Needed: a holder for one end of an open toothed belt that pulls a gantry. A partner on the other belt end is drawn toward it to set the tension.

Datum: x = 0 is the flat side of the gantry's block; y = 0 lies midway between the two holders; z = 0 is the underside of the belt's back, from which its teeth point down.
- Belt: HTD 3M, 10 mm wide, from x = 3 to 13, arriving from -y. Pull up to 110 N.
- A clamp plate lies on the belt's back. Its heel reaches down to z = 0 from x = 19.5 to 22.
- An M4 screw comes down through the plate at x = 17, y = -10, and reaches z = -6.
- An M3 x 30 draw screw runs along y at x = 8, z = -4.7. Its head bears on this part's outer end; its thread is in the partner, which starts between y = -1 and 5.
- The belt's returning run passes 17 mm below z = 0.
- Two per machine, 600 a year; dry indoor use.

The belt must be held by its teeth, because friction on its smooth back would creep. I mill a small block from 6061-T6 bar with grooves at the belt's 3 mm pitch, then tumble it to take off the burrs.

Six teeth share the load: 110 / 6 = 18 N each. Six is also the usual minimum for a belt's full rating. They span 17 mm over the grooves, so the block is 19 mm long, from y = -21 to -2. Each groove is 2 mm wide and 1.3 mm deep, and runs in from the block's side past the belt's far edge.

In x the piece runs from 0.2 to 22 mm. The 0.2 mm gap lets the gantry's flat side keep it square without binding, and the far edge bears on the clamp's heel, so the screw cannot tilt it.

The height is 8 mm. The draw screw's 3.4 mm hole then has 1.7 mm of metal up to the grooves and 1.6 mm below. The M4 thread goes right through, clear of the grooves.

The model, in FreeCAD:

```python
"""Y belt toe."""

import FreeCAD as App
import Part
from FreeCAD import Vector

LEFT = Vector(-1, 0, 0)
FRONT = Vector(0, -1, 0)
DOWN = Vector(0, 0, -1)
CLEARANCE = {2: 2.4, 2.5: 2.9, 3: 3.4, 4: 4.5, 5: 5.5}  # ISO 273
BELT_PITCH = 3
BELT_W = 10
GROOVE_W, GROOVE_DEPTH = 2, 1.3  # takes a tooth of HTD 3M
PULLEY_BELT = 8
JAW_W = 22
JAW_SCREW_X = 17
JAW_SCREW_Y = 10
TOE_L = 19
TOE_H = 8
TOE_GAP = 4
TOE_TEETH = 6
DRAW_Z = -4.7
TOE_GROOVES = [TOE_GAP / 2 + TOE_L / 2 + BELT_PITCH * (i - (TOE_TEETH - 1) / 2) for i in range(TOE_TEETH)]
TOE_GROOVE_END = PULLEY_BELT + BELT_W / 2


def slab(xs, ys, zs):
    size = [abs(b - a) for a, b in (xs, ys, zs)]
    return Part.makeBox(*size, Vector(min(xs), min(ys), min(zs)))


def about(size, middle=0):
    return middle - size / 2, middle + size / 2


def grooves(starts, way, length):
    """Round-ended grooves for a belt's teeth in the face z = 0; they run from the starts out along a way."""
    side = Vector(-way.y, way.x, 0) * (GROOVE_W / 2)
    slots = []
    for start in starts:
        out = start + way * length
        outline = Part.Wire([
            Part.Arc(start - side, start - way * (GROOVE_W / 2), start + side).toShape(),
            Part.LineSegment(start + side, out + side).toShape(),
            Part.LineSegment(out + side, out - side).toShape(),
            Part.LineSegment(out - side, start - side).toShape(),
        ])
        slots.append(Part.Face(outline).extrude(DOWN * GROOVE_DEPTH))
    return slots


def belt_toe(end):
    """Holds one end of a Y belt by its teeth; the end block's face keeps it in line."""
    body = slab((0.2, JAW_W), about(TOE_L, end * (TOE_GAP + TOE_L) / 2), (-TOE_H, 0))
    slots = grooves([Vector(TOE_GROOVE_END, end * y, 0) for y in TOE_GROOVES], LEFT, TOE_GROOVE_END)
    screw = Part.makeCylinder(4 / 2, TOE_H, Vector(JAW_SCREW_X, end * JAW_SCREW_Y, 0), DOWN)
    return body.cut(slots + [screw])


toe = belt_toe(-1)
toe = toe.cut(Part.makeCylinder(CLEARANCE[3] / 2, TOE_L, Vector(PULLEY_BELT, -TOE_GAP / 2, DRAW_Z), FRONT))

result = toe.removeSplitter()
Part.show(result)
```
